This crosspiece joins the column, neck and two arms inside a robot figure that carries trays on its hands. From the point where the shoulder line crosses the column's axis, the column, a 40 mm square tube, ends 20 mm below; a neck tube of 25 mm with a 19 mm bore starts 20 mm above; and the arms' flanges have their inner faces 92 mm to either side, with 10 mm screw heads centred 28.5 mm before and behind the line and a 6 mm dowel 24 mm below it. Either arm can bring 220 N down at 208 mm from the column and a twist of 57 N m about the shoulder line, two 4 mm leads rise from column to neck, and the yearly number is 200.

The neighbours above and below leave 40 mm of height, and the screw heads begin 23.5 mm from the shoulder line. A 40 mm square tube fits both, with 3.5 mm left for the weld beside each head. Beside the dowel only 1 mm is left, too little for a bead, so the weld is left out for 10 mm there, or it would run into the dowel's hole. It also matches the column, so their walls meet edge to edge.

Mild steel with a 2 mm wall is ample. At the column's face the load bends it with 220 N x 188 mm = 41 N m, about 12 MPa, or at most some 23 MPa across the holes in its middle, and the twist adds a shear of 57,000 / (2 x 38² x 2), about 10 MPa.

It is sawn square at 184 mm. For the leads there is a 25 mm hole in the underside and a 20 mm one on top. The upper hole clears the neck's bore and still leaves 2.5 mm of that tube's wall standing on metal for its weld.

The part in CadQuery (millimetres):

```python
"""Shoulder bar."""

import cadquery as cq

GROMMET_HOLE = 20
COLUMN, COLUMN_WALL, COLUMN_CORNER = 40, 2, 3
SHOULDER_HALF = 92
LOOM_HOLE = 25


def box_section(size, wall, corner):
    inner = size - 2 * wall
    return (
        cq.Sketch()
        .rect(size, size)
        .vertices()
        .fillet(corner)
        .reset()
        .face(cq.Sketch().rect(inner, inner).vertices().fillet(corner - wall), mode="s")
    )


section = box_section(COLUMN, COLUMN_WALL, COLUMN_CORNER)
bar = cq.Workplane("YZ").placeSketch(section).extrude(SHOULDER_HALF, both=True)
bar = bar.cut(cq.Workplane("XY").circle(LOOM_HOLE / 2).extrude(-COLUMN))
bar = bar.cut(cq.Workplane("XY").circle(GROMMET_HOLE / 2).extrude(COLUMN))

result = bar
```
